Please design the one-piece hollow body that joins a vacuum trap to a pump hose. Datum: the mouth of the trap's socket, on the common axis.

- **Below the datum:** a ground 24/40 socket, 24 mm at the mouth, tapering 1:10 on the diameter for 40 mm, then open.
- **Just above it:** a joint clip whose fork fits a 22 mm neck and needs a step to hold.
- **At the top, face no more than 55 mm up:** a KF 25 flange, 40 mm across, 3 mm edge, 15° back, with a 26.2 mm recess for a ring's 2 mm spigot. The clamp's opening is 32 mm and its seated load about 450 N.

It carries full vacuum and a 10 N side pull at the flange. Keep 13 mm clear inside, and let it drain downward. Condensate must be visible. It meets solvents, bleach and a 121 °C autoclave. We need 500 a year, with no money for moulds.

Visible condensate, bleach and autoclaving point to borosilicate glass 3.3. Without a mould, I tool the flange end and the cone end from a tube each on a glass lathe, seal them under the shoulder, anneal, then grind the mating faces.

The cone runs from 24 to 20 mm over 40 mm and stops only on its taper. A 2 mm bevel leads it in. Above it, the outside steps down to a 22 mm neck for the clip. The bore is 15 mm at the tip and never narrows upward, so liquid runs down to the tip, though the ring's level seat may keep a film.

The side pull gives 10 × 43.5 / 673 = 0.65 MPa in the neck, which is small. The clamp matters more, so a 31 mm barrel supports the flange close to where the clamp bears. It eases in to 30.2 mm under the flange, so that a 1.1 mm root fillet ends at 31.8 mm, inside the clamp's opening.

The recess is 2.5 mm deep: the spigot's 2 mm plus a 0.5 mm corner radius. The flange root has no sure margin under the clamp and needs a clamping test.

CAD program (build123d, mm):

```python
"""Adapter. One glass body about Z, its tip at the origin."""

from math import radians, tan
from build123d import *

LENGTH = 89.5
CONE_D = 24
CONE_LENGTH = 40
TAPER = 1 / 10
TIP_LENGTH = 2
TIP_D = 17.5
TIP_BORE = 15
TIP_R = 0.6
NECK_D = 22
NECK_BORE = 17
FLARE_LENGTH = 2.5  # the cone's top stands proud of the neck, for a joint clip
FLARE_R = 8
SHOULDER_START = 55
SHOULDER_END = 65.5
NECK_BLEND_R = 10
BARREL_BLEND_R = 22
BARREL_D = 31  # over the standard's 28 mm pipe
BARREL_BORE = 24
FLANGE_D = 40
FLANGE_EDGE = 3
BACK_ANGLE = 15
RECESS_D = 26.2  # seat of the centring ring
RECESS_DEPTH = 2.5
RECESS_CHAMFER = 0.5  # lead-in for the ring
RECESS_R = 0.5  # in the seat's corner, below the end of the ring's 2 mm spigot
SEAT_EDGE_R = 0.3  # where the seat meets the bore
RIM_R = 0.5
ROOT_D = 30
ROOT_R = 1.1
RELIEF_LENGTH = 5
RELIEF_BLEND_R = 20
SMALL_D = CONE_D - TAPER * CONE_LENGTH
CONE_TOP = TIP_LENGTH + CONE_LENGTH
RIM_Z = LENGTH - FLANGE_EDGE
SEAT_Z = LENGTH - RECESS_DEPTH
ROOT_Z = RIM_Z - (FLANGE_D - ROOT_D) / 2 * tan(radians(BACK_ANGLE))
TIP = [(TIP_D / 2, 0, TIP_R)]
CONE = [(SMALL_D / 2, TIP_LENGTH, 0), (CONE_D / 2, CONE_TOP, 0)]
BODY = [
    (NECK_D / 2, CONE_TOP + FLARE_LENGTH, FLARE_R),
    (NECK_D / 2, SHOULDER_START, NECK_BLEND_R),
    (BARREL_D / 2, SHOULDER_END, BARREL_BLEND_R),
    (BARREL_D / 2, ROOT_Z - RELIEF_LENGTH, RELIEF_BLEND_R),
    (ROOT_D / 2, ROOT_Z, ROOT_R),
]
RIM = [(FLANGE_D / 2, RIM_Z, RIM_R), (FLANGE_D / 2, LENGTH, RIM_R)]
BORE = [
    (TIP_BORE / 2, 0, TIP_R),
    (NECK_BORE / 2, CONE_TOP, 0),
    (NECK_BORE / 2, SHOULDER_START, NECK_BLEND_R),
    (BARREL_BORE / 2, SHOULDER_END, BARREL_BLEND_R),
    (BARREL_BORE / 2, SEAT_Z, SEAT_EDGE_R),
]
RECESS = [
    (RECESS_D / 2, SEAT_Z, RECESS_R),
    (RECESS_D / 2, LENGTH - RECESS_CHAMFER, 0),
    (RECESS_D / 2 + RECESS_CHAMFER, LENGTH, 0),
]

corners = TIP + CONE + BODY + RIM + (BORE + RECESS)[::-1]
with BuildPart() as adapter:
    with BuildSketch(Plane.XZ) as wall:
        Polygon(*[(r, z) for r, z, _ in corners], align=None)
        for r, z, blend in corners:
            if blend:
                fillet(wall.vertices().sort_by_distance((r, z, 0))[0], blend)
    revolve(axis=Axis.Z)

result = adapter.part
```
